A fume hood over a welding table has a single duct in its flat steel roof. Left open, the duct would pull air mainly from directly beneath it. This part spreads the suction toward the hood's front and rear. Datum: the duct's axis, on the roof's underside; y points to the rear.
- Duct: 245 mm inside.
- Two roof bearers run across the hood and hang 40 mm below the roof. Their near faces are at y = -365 and y = +245.
- The free inlet area must be no smaller than the duct's.
- Warm fume and some spatter; it stays in place for the hood's life.
- 150 a year, with no press tools.

The air has to come from front and rear, so I hang a shallow channel under the duct, closed at the sides and open at both ends. It is one piece of 1.5 mm DC01 sheet with four bends. Its 40 mm flanges are welded to the roof, as it never needs to come off.

It is 600 mm long, which fits the 610 mm between the bearers with 5 mm at each end. The bearers then stand in front of its open ends and block the upper 40 mm. That sets the depth: at 70 mm inside, 30 mm stays free below them. With 800 mm of inside width the two inlets give 2 x 800 x 30 = 48,000 mm², against 47,100 mm² for the duct. There is almost no surplus, so a shallower channel would choke the flow.

CAD program (CadQuery, mm):

```python
"""Baffle, drawn upside down: z = 0 is the roof's underside and z points down; y points to the rear.
The origin is at the middle of its length, 60 mm in front of the duct's axis."""

import cadquery as cq

WALL_T = 1.5

t = WALL_T
part = (
    cq.Workplane("XZ")
    .polyline([
        (-440, 0), (-400, 0), (-400, 70), (400, 70), (400, 0), (440, 0),
        (440, t), (400 + t, t), (400 + t, 70 + t), (-400 - t, 70 + t), (-400 - t, t), (-440, t),
    ])
    .close()
    .extrude(300, both=True)
)

# inner bend radius t, outer 2 * t
part = (
    part.edges("|Y")
    .filter(lambda e: abs(e.Center().x) < 420 and t / 2 < e.Center().z < 70 + t / 2)
    .fillet(t)
)
part = (
    part.edges("|Y")
    .filter(lambda e: abs(e.Center().x) < 420 and not t / 2 < e.Center().z < 70 + t / 2)
    .fillet(2 * t)
)

result = part
```
